- A parking brake's disc for the upright main axis of a hand-guided load arm. It stands still; two air calipers turn with the arm and grip it.
- Must hold 700 N m.
- Each caliper presses 2100 N on two 30 mm pads, friction 0.4. The pads' centres lie 17 inside the disc's rim, the caliper's body reaches 52 inside it, and the released pads stand 8 apart with 1 to spare on each side.
- Sits on a bearing housing's flat top, 250 across, with six M8 threads on a 226 circle.
- A shaft seal, 170 x 200, lies flush in that top and must not creep out. The shaft is 170.
- The arm's floor turns 21 above the housing's top.
- Some sites want the slewing limited, in steps of 30°.
- Indoors, carton dust. 40 needed a year.

Two calipers with two pads each give 4 x 2100 x 0.4 = 3360 N. For 700 N m the pads must sit at a radius of at least 208, so the rim must be at 225 or more. I make the disc 470 across: pads at 218, 732 N m.

The pad gap sets the thickness at 6. With M8 cap screws on top, 7 remain under the turning floor. The six screws share the torque at 113 radius, about 1.1 kN each.

The bore is 180. It covers the seal's outer rim and keeps it in, and clears the shaft by 5.

For sites that want stops, twelve 13 mm holes lie on a 380 circle. A peg there meets the caliper's flank, yet the holes stay 6.5 inside the pads' track.

It is a flat ring with holes, so I laser-cut it from S235 sheet and zinc-plate it. The plating must not stay on the pads' track: the friction of 0.4 is for a lining on clean steel, zinc is soft and smears into the pads, and a parking brake doesn't wear it off. Below a friction of 0.38 the disc misses its 700 N m. So both faces are sanded bare from a radius of 200 out to the rim after plating, and kept free of oil. The pads reach in to 203, so they touch only steel. Sanding takes off little more than the zinc, about 0.01 a side, and the disc stays 6 thick. The bare steel may take a film of rust, even indoors; it is rubbed off with emery cloth at service, never oiled.

CAD program (OpenSCAD, mm):

```openscad
// Slew disc.

$fn = 360;

CLEAR_8 = 9;
SLEW_SEAL = [170, 200, 15];
DISC_T = 6;
DISC_SCREWS = 6;
SLEW_DISC = [470, 226];

module circle_of(d, count, start = 0) {
    for (k = [0 : count - 1])
        rotate(start + 360 * k / count)
            translate([d / 2, 0])
                children();
}

module annulus(d, bore) {
    difference() {
        circle(d = d);
        circle(d = bore);
    }
}

linear_extrude(DISC_T)
    difference() {
        annulus(SLEW_DISC[0], SLEW_SEAL[0] + 10);  // after plating, both faces are sanded bare from a radius of 200 outward, for the pads
        circle_of(SLEW_DISC[1], DISC_SCREWS) circle(d = CLEAR_8);
        circle_of(380, 12, 15) circle(d = 13);  // for pegs that meet the caliper, where a site needs stops
    }
```
